One part is to be both carriage and ball nut of a linear stage. Heights are from the bed. It runs in a channel 44 mm wide with its floor at 6.5 mm, on two rows of recirculating 4 mm balls, 43 mm apart at 18.5 mm. A 12 mm right-hand screw of 5 mm lead, 23 mm up, drives it through 2.381 mm balls on a 12.6 mm circle. The load bolts to four M5 threads on a 30 mm square at 33 mm, and a sensor flag to two M2.5 threads 30 mm apart. At each end a moulded cap, held by two M2.5 screws 10.7 mm either side at 17.5 mm, turns the guide balls on a 3.75 mm radius, and a deflector 15.8 mm wide, from 9.6 to 20.5 mm up, held by one M3 screw 4.5 mm off centre at 13.5 mm, turns the nut balls. Angle-shaped seals lie along both sides, 19.1 mm from centre and from 24.2 to 29 mm up. It bears 1,080 N of thrust and 54 N m in pitch; 5,000 a year.

Ball grooves need a hard skin and the threads a tough core, so I forge 16MnCr5, mill it, stop off the threads, carburise and harden it, grind pads and raceways, and lap the ball grooves.

A length of 50 mm spreads the 54 N m over about twelve loaded balls a side. The raceways are relieved over their last 2 mm, so each ball takes its load gradually. The 4.4 mm guide returns lie 7.5 mm from the raceways, inward along a 30° downward slope, which keeps them 5.7 mm under the M5 drill points and 1.7 mm from the cap screws.

The nut bore is 13 mm, 0.5 mm clear of the screw all round, with 4.7 loaded turns. A pocket at each end takes the deflector, and a 2.7 mm hole under the screw brings the balls back.

Only four pads stand at 33 mm, 1 mm above the deck, so little area is ground. The flag's seats lie between them, 2 mm lower. A notch along each side makes room for the seals.

The model, in build123d:

```python
"""Block."""

import math
from build123d import *

AXIS_Z = 23
LEAD_IN = 0.3
PITCH = {2.5: 0.45, 3: 0.5, 4: 0.7, 5: 0.8}  # ISO 261 coarse
CONFORMITY = 0.53  # arc radius over ball diameter
BALL_PLAY = 0.002  # at each flank; it is set by grading the balls to the gauged grooves
GUIDE_BALL = 4
RACE_Y, RACE_Z = 21.5, 18.5
RACE_ENTRY = [(0, 0.3), (0.5, 0.05), (2, 0)]  # the block's grooves take up each ball's load gradually: distance from the end, relief
TURN_R, LOOP_SLOPE, GUIDE_WAY_D = 3.75, 30, 4.4
LEAD = 5
SCREW_BALL, PITCH_R = 2.381, 6.3  # 3/32 inch balls
NUT_EASE = 0.3
NUT_BORE, NUT_L, NUT_RELIEF_D, NUT_RELIEF_W = 13, 26, 15.4, 4
PICKUP_ANGLE = 50  # the balls leave the groove so far before its lowest point
NUT_RETURN_Z = AXIS_Z - PITCH_R / math.cos(math.radians(PICKUP_ANGLE))
NUT_WAY_D, NUT_MOUTH_R = 2.7, 1  # the return hole's rounded mouth is the inside of the balls' bend
POCKET_X, POCKET_W, POCKET_Z, POCKET_R = 10.5, 16, (9.5, 22), 3  # the deflectors' pockets
NUT_TURN_R = NUT_WAY_D / 2 + NUT_MOUTH_R
DEFLECTOR_SCREW = (4.5, 13.5)
DEFLECTOR_THREAD = 5
BLOCK_L, BLOCK_W, BLOCK_BOTTOM, DECK_Z = 50, 42, 7.5, 32
PAD_Z, PAD_SPAN, PAD_W, PAD_CHAMFER = 33, 40, 10, 0.8
LOAD_PITCH, LOAD_THREAD = 30, 8
FLAG_Z, FLAG_L, FLAG_Y, FLAG_R, FLAG_THREAD = 31, 16, 8, 2, 4
WAIST_Y, WAIST_Z, WAIST_R = 19, (23.5, 30), 0.5
CAP_CHAMFER = 1.5
CAP_SCREWS, CAP_THREAD = [(s * 10.7, 17.5) for s in (-1, 1)], 6.5
ABOVE = (Align.CENTER, Align.CENTER, Align.MIN)


def polar(radius, angle, centre=(0, 0)):
    return centre[0] + radius * math.cos(math.radians(angle)), centre[1] + radius * math.sin(math.radians(angle))


RACES = [(s * RACE_Y, RACE_Z) for s in (-1, 1)]
TURN_CENTRE = polar(-TURN_R, LOOP_SLOPE, (RACE_Y, RACE_Z))
GUIDE_RETURN = polar(-TURN_R, LOOP_SLOPE, TURN_CENTRE)
LOAD_HOLES = [(a * LOAD_PITCH / 2, b * LOAD_PITCH / 2) for a, b in ((-1, -1), (1, -1), (1, 1), (-1, 1))]


def across(x):
    """The plane square to the screw at x; its coordinates are y and z."""
    return Plane.YZ.offset(x)


def both_sides(half):
    """A closed outline from its +y half, listed upward."""
    return [*half, *((-y, z) for y, z in reversed(half))]


def drilled_depth(size, thread):
    """The depth of the tap drill's full diameter under a thread of that length."""
    return thread + 2 * PITCH[size]


def blind_hole(d, depth, drill_d, drill_depth, lead_in):
    """A hole down from z = 0: its chamfered mouth, its finished length, then the drill's own length and point."""
    mouth = [(d / 2, -lead_in), (d / 2 + lead_in, 0)] if lead_in else [(d / 2, 0)]
    with BuildPart(mode=Mode.PRIVATE) as hole:
        with BuildSketch(Plane.XZ):
            Polygon((0, 0), (0, -drill_depth - drill_d / 2 * math.tan(math.radians(20))), (drill_d / 2, -drill_depth), (drill_d / 2, -depth),
                    (d / 2, -depth), *mouth, align=None)
        revolve(axis=Axis.Z)
    return hole.part


def tapped_hole(size, thread, lead_in=0):
    return blind_hole(size, thread, size - PITCH[size], drilled_depth(size, thread), lead_in)


def funnel(d, steps):
    """The widened mouth of a way d across, down from z = 0. Steps are (depth, relief)."""
    with BuildPart(mode=Mode.PRIVATE) as mouth:
        with BuildSketch(Plane.XZ):
            Polygon((0, 0), (0, -steps[-1][0]), *((d / 2 + relief, -depth) for depth, relief in reversed(steps)), align=None)
        revolve(axis=Axis.Z)
    return mouth.part


def facing(way, points):
    """Places at these points, with z pointing that way."""
    return [Plane(origin=point, z_dir=way).location for point in points]


def gothic_arcs(ball):
    """The radius of a gothic groove's two arcs, and their centres' offset each way from the ball's: contact at 45 degrees."""
    radius = CONFORMITY * ball
    return radius, (radius - ball / 2 - BALL_PLAY) / math.sqrt(2)


def gothic_half_width(ball, depth):
    radius, offset = gothic_arcs(ball)
    return math.sqrt(radius**2 - (depth + offset) ** 2) - offset


def gothic_groove(ball, ease=0):
    """A groove's section round a ball at the origin, its apex on +x. From the depth ease outward its edges open at 45 degrees."""
    foot = gothic_half_width(ball, ease)
    flank = [(ease, foot), (0, foot + ease)] if ease else [(0, foot)]
    with BuildSketch(mode=Mode.PRIVATE) as groove:
        with BuildLine():
            for side in (-1, 1):
                ThreePointArc((gothic_half_width(ball, 0), 0), polar(ball / 2 + BALL_PLAY, side * 45), (ease, side * foot))
            Polyline(*flank, *((x, -y) for x, y in reversed(flank)))
        make_face()
    return groove.face()


def groove_turn(outward, ease):
    """One right-hand turn of a ball groove about the X axis, starting on top at x = 0; outward is 1 in the nut, -1 on the shaft."""
    section = gothic_groove(SCREW_BALL, ease)
    with BuildPart(mode=Mode.PRIVATE) as turn:
        with BuildLine():
            Helix(LEAD, LEAD, PITCH_R)
        with BuildSketch(Plane(origin=(PITCH_R, 0, 0), x_dir=(outward, 0, 0), z_dir=(0, 1, 0))):
            add(section)
        sweep(is_frenet=True)
    return Plane(origin=(0, 0, 0), x_dir=(0, 0, 1), z_dir=(1, 0, 0)).location * turn.part


def carriage_outline():
    """The outline of the caps at the ends; the block shares its lower corners."""
    return both_sides([(BLOCK_W / 2 - CAP_CHAMFER, BLOCK_BOTTOM), (BLOCK_W / 2, BLOCK_BOTTOM + CAP_CHAMFER),
                       (BLOCK_W / 2, DECK_Z - CAP_CHAMFER), (BLOCK_W / 2 - CAP_CHAMFER, DECK_Z)])


def pocket_outline(play=0):
    with BuildSketch(mode=Mode.PRIVATE) as outline:
        with Locations((0, sum(POCKET_Z) / 2)):
            RectangleRounded(POCKET_W - 2 * play, POCKET_Z[1] - POCKET_Z[0] - 2 * play, POCKET_R - play)
    return outline.sketch


def nut_return_mouth():
    with BuildPart(mode=Mode.PRIVATE) as mouth:
        with BuildSketch(Plane.XZ):
            Rectangle(NUT_TURN_R, NUT_MOUTH_R, align=(Align.MIN, Align.MAX))
            with Locations((NUT_TURN_R, -NUT_MOUTH_R)):
                Circle(NUT_MOUTH_R, mode=Mode.SUBTRACT)
        revolve(axis=Axis.Z)
    return mouth.part


race, entry, turn = gothic_groove(GUIDE_BALL), funnel(GUIDE_BALL, RACE_ENTRY), groove_turn(1, NUT_EASE)
pocket, return_mouth = pocket_outline(), nut_return_mouth()
load_hole, flag_hole = tapped_hole(5, LOAD_THREAD, LEAD_IN), tapped_hole(2.5, FLAG_THREAD, LEAD_IN)
cap_hole, deflector_hole = tapped_hole(2.5, CAP_THREAD), tapped_hole(3, DEFLECTOR_THREAD)
with BuildPart() as block:
    with BuildSketch(across(0)) as section:
        Polygon(*both_sides([*carriage_outline()[:2], (BLOCK_W / 2, WAIST_Z[0]), (WAIST_Y, WAIST_Z[0]), (WAIST_Y, WAIST_Z[1]), (PAD_SPAN / 2, WAIST_Z[1]),
                             (PAD_SPAN / 2, PAD_Z), (PAD_SPAN / 2 - PAD_W, PAD_Z), (PAD_SPAN / 2 - PAD_W, DECK_Z)]), align=None)
        fillet(section.vertices().filter_by(lambda corner: math.isclose(abs(corner.X), WAIST_Y)), WAIST_R)
        with Locations((0, RACE_Z)), PolarLocations(RACE_Y, 2):
            add(race, rotation=180, mode=Mode.SUBTRACT)
        with Locations(*both_sides([GUIDE_RETURN])):
            Circle(GUIDE_WAY_D / 2, mode=Mode.SUBTRACT)
        with Locations((0, NUT_RETURN_Z)):
            Circle(NUT_WAY_D / 2, mode=Mode.SUBTRACT)
        with Locations((0, AXIS_Z)):
            Circle(NUT_BORE / 2, mode=Mode.SUBTRACT)
    extrude(amount=BLOCK_L / 2, both=True)
    # Flag seats part the two ledges into four pads
    with BuildSketch(Plane.XY.offset(FLAG_Z)), Locations(*[(0, s * (FLAG_Y + PAD_W)) for s in (-1, 1)]):
        RectangleRounded(FLAG_L, 2 * PAD_W, FLAG_R)
    extrude(amount=PAD_Z - FLAG_Z, mode=Mode.SUBTRACT)
    chamfer(block.edges().group_by(Axis.Z)[-1], LEAD_IN)
    with BuildSketch(across(0)), Locations(*both_sides([(PAD_SPAN / 2, PAD_Z)])):
        RegularPolygon(PAD_CHAMFER, 4)
    extrude(amount=BLOCK_L / 2, both=True, mode=Mode.SUBTRACT)
    with Locations(*[(*p, PAD_Z) for p in LOAD_HOLES]):
        add(load_hole, mode=Mode.SUBTRACT)
    with Locations(*[(0, s * LOAD_PITCH / 2, FLAG_Z) for s in (-1, 1)]):
        add(flag_hole, mode=Mode.SUBTRACT)
    # Each end: run-out for the nut groove, the deflector's pocket, a lead-in to every way, threads for deflector and cap
    for end in (-1, 1):
        with Locations(*facing((end, 0, 0), [(end * NUT_L / 2, 0, AXIS_Z)])):
            Cylinder(NUT_RELIEF_D / 2, NUT_RELIEF_W, align=ABOVE, mode=Mode.SUBTRACT)
        extrude(across(end * POCKET_X) * pocket, BLOCK_L / 2, dir=(end, 0, 0), mode=Mode.SUBTRACT)
        end_face = block.faces().filter_by(Axis.X).sort_by(Axis.X, reverse=end > 0)[0]
        chamfer([edge for wire in end_face.inner_wires() for edge in wire.edges()], LEAD_IN)
        with Locations(*facing((end, 0, 0), [(end * BLOCK_L / 2, *p) for p in RACES])):
            add(entry, mode=Mode.SUBTRACT)
        with Locations(*facing((end, 0, 0), [(end * POCKET_X, 0, NUT_RETURN_Z)])):
            add(return_mouth, mode=Mode.SUBTRACT)
        with Locations(*facing((end, 0, 0), [(end * POCKET_X, end * DEFLECTOR_SCREW[0], DEFLECTOR_SCREW[1])])):
            add(deflector_hole, mode=Mode.SUBTRACT)
        with Locations(*facing((end, 0, 0), [(end * BLOCK_L / 2, *p) for p in CAP_SCREWS])):
            add(cap_hole, mode=Mode.SUBTRACT)
    reach = math.ceil((NUT_L + SCREW_BALL) / 2 / LEAD)
    with Locations(*[(k * LEAD, 0, AXIS_Z) for k in range(-reach, reach)]):
        add(turn, mode=Mode.SUBTRACT, clean=False)

result = block.part
```
